Two uprights hold the radiator and charge cooler of a generator set, and each needs a foot by which it can be bolted to the skid. From the skid's bolt line, with M12 threads 40 and 400 mm from the skid's end, the skid's flange reaches 38 mm outward; the upright is a 6 mm steel channel whose 440 mm web, flush with the skid's end, stands 28 mm outside that line, with flanges reaching out to 88 mm. Each foot carries up to 540 kg, of which 410 kg are filled cores and the rest upright, fan shroud, guards and bulkhead, and, when the truck brakes at 0.8 g, a tipping moment of 4.5 kN m along the web, and the radiator's underside is only 40 mm above the skid; 240 feet are needed a year, for left and right.

The bolts lie inside the upright's web and its flanges hang outside the skid, so the foot has to bridge the two. I use a flat plate of S235, 123 x 440 x 10 mm, cut by laser and welded under the channel. It extends 5 mm beyond the tips of the channel's flanges, which leaves a ledge for the weld there. Its ends are flush with the flanges' outer faces, so the flanges are welded to it from inside the channel.

Two 13.5 mm holes lie 360 mm apart, 40 mm from each end. Because they are symmetrical along the plate, the same piece turned over serves the other side.

In braking, the weight of 5.3 kN, which acts some 210 mm from the plate's nearer end, takes 1.1 kN m off the tipping moment, and one bolt holds about (4,500 - 1,100) / 0.4 = 8.5 kN. Over the 28 mm to the web, an 80 mm width of plate sees 8,500 x 28 / (80 x 10² / 6) = 179 MPa, under the yield stress of 235 MPa. The bolt heads fit in the 30 mm left under the radiator, and go in before the cores.

The model, in OpenSCAD:

```openscad
// Radiator sole, the foot of one upright. x = 0 is the skid's bolt line, and x runs outward;
// the skid's end lies at y = 4640, and z = 0 is the middle of the plate's thickness.
// SKID_BOLT_X and CORE_HALF are measured from the middle of the skid.

$fn = 96;

SKID_Y = [420, 4640];
SKID_BOLT_X = 912;
RADIATOR_BOLT_Y = [4240, 4600];
STANCHION_Y = [4200, SKID_Y[1]];
CORE_HALF = 940;
SOLE_T = 10;
CLEAR_12 = 13.5;
CORNER_R = 5;
eps = 0.01;

module rect(u0, u1, v0, v1, radius) {
    translate([u0 + radius, v0 + radius])
        offset(r = radius)
            square([u1 - u0 - 2 * radius, v1 - v0 - 2 * radius]);
}

difference() {
    translate([0, 0, -SOLE_T / 2])
        linear_extrude(SOLE_T)
            rect(-30, CORE_HALF + 65 - SKID_BOLT_X, STANCHION_Y[0], STANCHION_Y[1], CORNER_R);

    for (y = RADIATOR_BOLT_Y)
        translate([0, y, 0])
            cylinder(d = CLEAR_12, h = SOLE_T + 2 * eps, center = true);
}
```
